This cap closes the top of a survey multicopter's propeller hub and keeps a loose ring-shaped cover in place under it. The datum is the ring's flat top, which runs from radius 31 to 37 mm about the rotor axis. Level with it are the ends of two M3 threaded standoffs, 4.2 mm outside, 10 mm to either side of the axis. Nothing stands above. The cap turns at up to 3,050 rpm in sun, rain and dust, must not upset the balance, and comes off whenever a propeller is changed. Six go on each aircraft, so 360 are made a year.

ASA stands sunlight without paint, and 360 equal caps a year justify a simple two-part mould with a straight pull.

The cap is a dome 66 mm across and 21 mm high, with a 1.4 mm wall. Its rim stands over the ring near radius 32 mm and holds it down through a ring of soft silicone foam, 2 mm thick and 1.6 mm wide, which is bonded under the rim. A rim level with the feet of the posts inside couldn't be relied on to: a ring that comes out 0.3 mm low, as a plastic one may, would stay loose by that much. So the rim ends 1 mm above the posts' feet. The foam is squeezed to between 0.7 and 1.3 mm, and always presses, even if it comes 0.4 mm too thin. Shape, foam and screws are symmetrical about the axis, so the cap adds no imbalance of its own.

Two hollow posts inside stand on the standoffs. They carry the screws' clamping force straight down, which a thin dome would otherwise take by bending. But each foot, with its 3.2 mm hole, meets the 4.2 mm standoff on only 5.8 mm². An M3 screw's usual 1 N·m pulls about 1,700 N and would press the ASA there with 290 MPa, while it yields near 45 MPa. The screws therefore have a nylon patch on the thread, which keeps them in, are replaced after five fittings, as the patch wears, and are tightened by no more than 0.1 N·m beyond its drag: that gives 170 N and 29 MPa. ASA warm from the sun creeps under that, so the preload fades; the patch still keeps the screws in, and the foam takes up the slack. The posts' walls are about 1.2 mm, close to the dome's, so the outside doesn't sink over them. Pins in the mould form the holes, which widen from 3.2 to 3.6 mm so that they release.

The screw heads rest on seats 1.5 mm below the top, in pockets about 6 mm wide, and so end almost level with it. A 25 mm screw passes 19.5 mm of post and leaves 5.5 mm in the thread.

The model, in build123d:

```python
"""Spinner."""

from build123d import *

SPINNER_D, SPINNER_HEIGHT, SPINNER_WALL, SPINNER_SCREW_Y, SPINNER_SEAT = 66, 21, 1.4, 10, 19.5
SPINNER_RIM = 1  # above the posts' feet; a ring of soft foam, 2 thick, is bonded under it
SIDES = (1, -1)
CUT = Mode.SUBTRACT


def outline(points, r=0, plane=Plane.XY):
    """A polygon with its corners rounded."""
    with BuildSketch(plane) as sketch:
        Polygon(*points, align=None)
        if r:
            fillet(sketch.vertices(), r)
    return sketch.sketch


def turned(profile, plane=Plane.XY, mode=Mode.ADD):
    """Revolves (radius, height) points about the plane's normal."""
    revolve(outline(profile, plane=Plane(plane.origin, plane.x_dir, -plane.y_dir)), Axis(plane.origin, plane.z_dir), mode=mode)


SPINNER_SCREWS = [(0, side * SPINNER_SCREW_Y) for side in SIDES]  # with a nylon patch; tightened by 0.1 N m beyond its drag at most


def dome(wall=0):
    r, top, rim = SPINNER_D / 2 - wall, SPINNER_HEIGHT - wall, SPINNER_RIM - bool(wall)
    with BuildPart() as body:
        with BuildSketch(Plane.XZ):
            with BuildLine():
                Polyline((r - 3.5, 4), (r - 0.3, 2.5 - wall), (r, rim), (0, rim), (0, top), (10, top))
                TangentArc((10, top), (r - 3.5, 4), tangent=(1, 0))
            make_face()
        revolve(axis=Axis.Z)
    return body.part


def spinner_posts():
    with BuildPart() as posts:
        for at in SPINNER_SCREWS:
            turned([(0, 0), (2.8, 0), (3.1, SPINNER_SEAT - 1.8), (4.1, SPINNER_SEAT - 1.3), (4.15, SPINNER_SEAT + 0.8), (0, SPINNER_SEAT + 0.8)], Plane(at))
    return posts.part


def spinner_holes():
    with BuildPart() as pins:
        for at in SPINNER_SCREWS:
            turned([(0, 0), (1.6, 0), (1.8, SPINNER_SEAT), (3, SPINNER_SEAT), (3.1, SPINNER_HEIGHT + 1), (0, SPINNER_HEIGHT + 1)], Plane(at))
    return pins.part


with BuildPart() as spinner:
    add(dome())
    add(dome(SPINNER_WALL), mode=CUT)
    add(spinner_posts())
    add(spinner_holes(), mode=CUT)

result = spinner.part
```
